A sealed shaft drives a pool cleaner's wheel through this pinion. The shaft is 7.95 mm across, with two opposite flats 6 mm apart on its last 9 mm and an M4 thread in its end. Measured outward from that end, the shaft's housing stops at -9.7 mm; a plain bush of 19.8 mm bore, widening slightly outward, reaches from 5 to 14; the wheel's internal gear, module 2 with 51 teeth, 20 degrees and a profile shift of 0.4, runs from 35 to 49, its axis 39 mm from the shaft's. Normal speed is 115 rpm in both directions. If the other wheel runs free, this side takes the motor's whole peak of 2.2 N m. Chlorinated water and sand reach everything outside the housing. Yearly need: 60,000.

The axes fix the tooth count: 51 - 2 x 39 / 2 = 12. Twelve standard teeth would be undercut, and the 0.4 shift that matches the ring avoids it.

At 2.2 N m the tooth force is 2.2 / 0.012 = 183 N. Over a face of 12.5 mm that bends the root with 183 / (12.5 x 2 x 0.25) = 29 MPa. Each flat carries about 630 N on half its width, 2.6 x 8 mm behind the socket's lead-in, or 30 MPa on average. Glass-filled PBT bears both and hardly swells in water. It is injection moulded.

From the teeth a 23.6 mm stem leads to a shoulder in front of the bush, then a 19.8 mm journal, tapered 1 degree for the mould, with about 0.35 mm of play for sand. A 17.5 mm hub holds the two-flat socket and stops 1.2 mm short of the housing. An M4 screw clamps a 3 mm web on the shaft's end, so the screw only holds the pinion on and the flats turn it.

The model, in CadQuery:

```python
"""Drive pinion. Its socket takes the shaft's two flats. z points outward; the shaft's end is at z = -35."""

import math
import cadquery as cq

DRAFT = 0.6
TAPER = 1
TRACK_Y = 163
MODULE = 2
PINION_TEETH = 12
SHIFT = 0.4
BACKLASH = 0.25
GEAR_W = 12.5
PINION_HUB_D = 17.5


def polar(centre, radius, angle):
    return centre[0] + radius * math.cos(math.radians(angle)), centre[1] + radius * math.sin(math.radians(angle))


JOURNAL_D = 19.8
BUSH_FLANGE = 1.5
END_FLOAT = 0.8  # gap between the bush and the shoulder
SEAT_Y = 140.5
SHAFT_D = 8
SHAFT_HALF = 128
SHAFT_FLAT = 3
SHAFT_FLAT_L = 9


def lean(depth, draft=DRAFT):
    return abs(depth) * math.tan(math.radians(draft))


def turned(points):
    """A solid of revolution about z, from (radius, height) points."""
    return cq.Workplane("XZ").polyline(points).close().revolve(360, (0, 0), (0, 1))


def gear_outline(module, teeth, shift, tip, root, thicker):
    """Involute teeth, the first on +x; thicker is added to each flank."""
    pitch, angle = module * teeth / 2, math.radians(20)
    base = pitch * math.cos(angle)

    def involute(r):
        pressure = math.acos(min(base / r, 1))
        return math.tan(pressure) - pressure

    def half(r):
        return math.degrees((module * (math.pi / 4 + shift * math.tan(angle))) / pitch + thicker / r + involute(pitch) - involute(r))

    radii = [root + (tip - root) * share for share in (0, 0.25, 0.5, 0.75, 1)]
    edges = []
    for k in range(teeth):
        def at(r, a):
            return cq.Vector(*polar((0, 0), r, k * 360 / teeth + a))

        rise = [at(r, -half(r)) for r in radii]
        fall = [at(r, half(r)) for r in radii[::-1]]
        edges += [
            cq.Edge.makeSpline(rise, parameters=list(range(5))),
            cq.Edge.makeLine(rise[-1], fall[0]),
            cq.Edge.makeSpline(fall, parameters=list(range(5))),
            cq.Edge.makeLine(fall[-1], at(root, 360 / teeth - half(root))),
        ]
    return cq.Wire.assembleEdges(edges)


SHOULDER_Z, GEAR_Z = SEAT_Y + BUSH_FLANGE + END_FLOAT - TRACK_Y, -0.5
seat = SHAFT_HALF - TRACK_Y
mouth = seat - SHAFT_FLAT_L + 0.5


def pinion_teeth():
    """Twelve teeth, narrowing toward the outer end."""
    pitch = MODULE * PINION_TEETH / 2
    tip, root = pitch + MODULE * (1 + SHIFT), pitch - MODULE * (1.25 - SHIFT)
    sections = [
        gear_outline(MODULE, PINION_TEETH, SHIFT, tip - less, root - less, -BACKLASH / 2 - less).moved(cq.Location((0, 0, z)))
        for z, less in ((GEAR_Z, 0), (GEAR_W, lean(GEAR_W)))
    ]
    return cq.Workplane(obj=cq.Solid.makeLoft(sections, True))


# stem, journal and hub
stem_r, journal_r, hub_r = 23.6 / 2, JOURNAL_D / 2, PINION_HUB_D / 2
stem = turned([
    (0, GEAR_Z),
    (stem_r, GEAR_Z),
    (stem_r - lean(SHOULDER_Z - GEAR_Z, TAPER), SHOULDER_Z),
    (journal_r - lean(0.5, TAPER), SHOULDER_Z),
    (journal_r - lean(SHOULDER_Z + 0.5 - seat, TAPER), seat),
    (hub_r - lean(1, TAPER), seat),
    (hub_r - lean(seat + 1 - mouth, TAPER), mouth),
    (0, mouth),
])

# hollow from the outer end, with a hole through to the socket
bore = turned([
    (0, seat - 1),
    (4.5 / 2, seat - 1),
    (4.5 / 2, seat + 3),
    (14.2 / 2, seat + 3),
    (14.2 / 2 + lean(40 - seat - 3, TAPER), 40),
    (0, 40),
])

# a bore with two flats, on +x and -x
socket = (
    cq.Workplane("XY", origin=(0, 0, mouth))
    .circle((SHAFT_D + 0.25) / 2)
    .extrude(seat - mouth, taper=TAPER)
    .intersect(
        cq.Workplane("XY", origin=(0, 0, mouth))
        .rect(2 * (SHAFT_FLAT + 0.12), 2 * (SHAFT_D + 0.25))
        .extrude(seat - mouth, taper=DRAFT)
    )
)
lead_in = turned([(0, mouth), ((SHAFT_D + 1) / 2, mouth), (SHAFT_D / 2, mouth + 0.5), (0, mouth + 0.5)])

result = pinion_teeth().union(stem).cut(bore).cut(socket).cut(lead_in)
```
